One nut closes both fingers of a gripper, and this part shares its pull between them. The datum is the point where the nut's push tube is cross-pinned by a 2.5 mm pin. The tube comes from below with a hollow end, 6.98 mm across, that stops 3.5 mm above the datum and must be closed against dirt. At x = ±12 stand two couplers, 3 mm thick, on 2.5 mm shoulder screws with M2 ends; they lean outward by up to 8.7° and are swung in from the sides at assembly. Front and rear, a plastic shoe 6 mm wide, from 4.5 mm below to 13.5 mm above the datum, starts 4.5 mm from the centre plane and runs in plates at ±9.5 mm. The pull reaches 140 N and may all fall on one coupler. Travel is 15.2 mm; 800 a year.

The hard case is the whole 140 N on one coupler, which tries to tip the part. A tower 9 mm wide rises 12 mm above the pin and backs the long shoes. They are pressed into keyways 5.95 mm wide and 2 mm deep, so they can't turn.

The body is 31 × 13 × 7 mm, milled from 7075-T6. Each end is a fork with a 3.4 mm gap for the coupler, flared at the mouth so that the coupler finds its way in. At the fork's root, one-sided bending is 140 × 5.4 / (9.6 × 7² / 6) = 10 MPa.

The screw's shoulder fits a 2.51 mm hole in both ears, so the M2 thread behind it only clamps. The tube enters a 7 mm blind bore that also caps it. A 4 mm hole goes through the tower.

CAD program (build123d, mm):

```python
"""Crosshead. Two forks, and a tower with a keyway for each shoe; its blind bore caps the push tube."""

from build123d import *

BODY_T = 24
PLATE_T = 2.5
BACK_Y = BODY_T / 2 - PLATE_T
WAY_DEPTH = 1.4
SOFT_PRESS = 0.05
SLIP = 0.02
END_PLAY = 0.1
LEAD_IN = 0.3  # the chamfer at a seat's mouth
COUPLER_T = 3
COUPLER_PIN_D = 2.5
COUPLER_GAP = COUPLER_T + 0.4
CROSS_X = 12
CROSS_W = 13
CROSS_H = 7
CROSS_FORK_X = 8.3
TOWER_W, TOWER_TOP, TOWER_R, TOWER_HOLE, KEYWAY = 9, 12, 3.1, (4, 8), 2  # the hole: diameter, height
SHOE_W = 6
SHOE_Y = (CROSS_W / 2 - KEYWAY, BACK_Y + WAY_DEPTH - END_PLAY)
COUPLER_SHOULDER_L = 10
SPIGOT_D = 7


def across(y):
    """The plane at y that faces the front, toward -y, with x and z as its axes."""
    return Plane.XZ.offset(-y)


def rounded(*corners):
    """A polygon whose corners (x, y, radius) are rounded."""
    with BuildSketch() as shape:
        Polygon(*[corner[:2] for corner in corners], align=None)
        for x, y, *radius in corners:
            if radius:
                fillet(shape.vertices().sort_by_distance((x, y, 0))[0], radius[0])
    return shape.sketch


def seat(d, depth):
    """The sizes of a bore with a lead-in at its mouth."""
    return d / 2, d / 2 + LEAD_IN, depth, 90


def crosshead_fork():
    """The gap for a coupler, flared at its mouth; it opens toward +x."""
    half, tip = COUPLER_GAP / 2, CROSS_X + CROSS_H / 2
    side = [(CROSS_FORK_X - half, half, 1.3), (tip - 1, half), (tip + 1, half + 0.8), (tip + CROSS_H, half + 0.8)]
    return rounded(*[(x, -y, *r) for x, y, *r in side], *reversed(side))


def crosshead_outline():
    with BuildSketch() as outline:
        SlotCenterToCenter(2 * CROSS_X, CROSS_H)
        add(rounded((-TOWER_W / 2, 0), (TOWER_W / 2, 0), (TOWER_W / 2, TOWER_TOP, 1), (-TOWER_W / 2, TOWER_TOP, 1)))
        fillet([outline.vertices().sort_by_distance((side * TOWER_W / 2, CROSS_H / 2, 0))[0] for side in (-1, 1)], TOWER_R)
    return outline.sketch


with BuildPart() as crosshead:
    extrude(Plane.XZ * crosshead_outline(), CROSS_W / 2, both=True)
    with GridLocations(0, CROSS_W, 1, 2):
        Box(SHOE_W - SOFT_PRESS, 2 * KEYWAY, 3 * TOWER_TOP, mode=Mode.SUBTRACT)
    with Locations(across(-CROSS_W / 2)), GridLocations(2 * CROSS_X, 0, 2, 1):
        CounterSinkHole(*seat(COUPLER_PIN_D + SLIP / 2, COUPLER_SHOULDER_L))
        Hole(2 / 2)  # M2
    with Locations(across(-SHOE_Y[0])):
        CounterSinkHole(*seat(COUPLER_PIN_D, CROSS_W))
        with Locations((0, TOWER_HOLE[1])):
            Hole(TOWER_HOLE[0] / 2)
    for turn in (0, 180):
        extrude(Rot(0, 0, turn) * crosshead_fork(), TOWER_TOP, both=True, mode=Mode.SUBTRACT)
    with Locations(Plane((0, 0, -CROSS_H / 2), z_dir=(0, 0, -1))):
        CounterSinkHole(*seat(SPIGOT_D, CROSS_H))

result = crosshead.part
```
